Turning a small crank moves the tailstock quill of a milling machine's rotary axis, and the crank's screw needs an end bearing that closes the barrel and takes its thrust both ways. From the barrel's end face, the barrel is bored 26 mm and measures 38 mm outside, with two opposite 4.5 mm cross holes 6 mm in.

The screw has a 9.96 mm journal and a 20 mm collar whose outer face lies 12.05 mm inside; the 38 mm crank hub begins 10 mm outside. The crank must turn freely with no more than 0.2 mm of end play. Hand force gives a thrust of up to 700 N. Emulsion reaches the part, and 25 are wanted each year.

One turned plug in S235 can do both jobs if it fills the space between collar and crank hub. That space is 22.05 mm. I make the cap 21.9 mm long, which leaves 0.15 mm of end play. Pushing the quill out presses the collar on the inner face; drawing it back presses the hub on the outer one.

The inner 12 mm is 25.97 mm in diameter and fits the barrel. The outer part matches the barrel's 38 mm, so it stops on the end face and fixes the depth. A plain 10 mm bore carries the journal, which is enough for a crank turned by hand.

Two M4 cross threads take screws through the barrel. At 700 N each screw carries 350 N, or about 45 MPa in shear on its core. There are 8 mm of metal between bore and outside for the thread.

Screws with plain heads would let the cap give way outward, since a 4 mm screw has 0.25 mm of room in its 4.5 mm hole. Once the thrust overcomes the friction under such heads, the end play grows to 0.40 mm, twice what is allowed. I therefore choose M4 countersunk screws 12 mm long, which reach 6 mm into the cap and whose cones hold it without slack. I ask the barrel's designer for a 90 degree countersink, 9 mm wide, on each of the two holes.

The cap is turned without cross holes, and its threads are made while it sits on the end face. A 4.5 mm drill through the barrel's holes marks their middles, and a 3.3 mm drill and the tap follow. The cap then comes out to be deburred, and a mark shows which way round it goes back.

The model, in FreeCAD:

```python
"""Tailstock cap, about the crank screw's axis. The barrel's end face lies at z = 368, and z points out toward the crank."""

import FreeCAD as App
import Part
from FreeCAD import Vector

TAIL_BARREL = (266, 368)
TAIL_D = 38
QUILL_D = 26
CRANK = (378, 396)


def turned(profile):
    """Revolves a half section of (diameter, z) about z."""
    points = [Vector(d / 2, 0, z) for d, z in profile]
    face = Part.Face(Part.makePolygon(points + points[:1]))
    return face.revolve(Vector(0, 0, 0), Vector(0, 0, 1), 360)


z = TAIL_BARREL[1]
cap = turned([(10, z - 12), (QUILL_D - 1.03, z - 12), (QUILL_D - 0.03, z - 11.5), (QUILL_D - 0.03, z), (TAIL_D, z), (TAIL_D, CRANK[0] - 0.6), (TAIL_D - 1, CRANK[0] - 0.1), (10, CRANK[0] - 0.1)])
# its two M4 threads are drilled through the barrel's holes, while it sits on the end face

result = cap
Part.show(result)
```
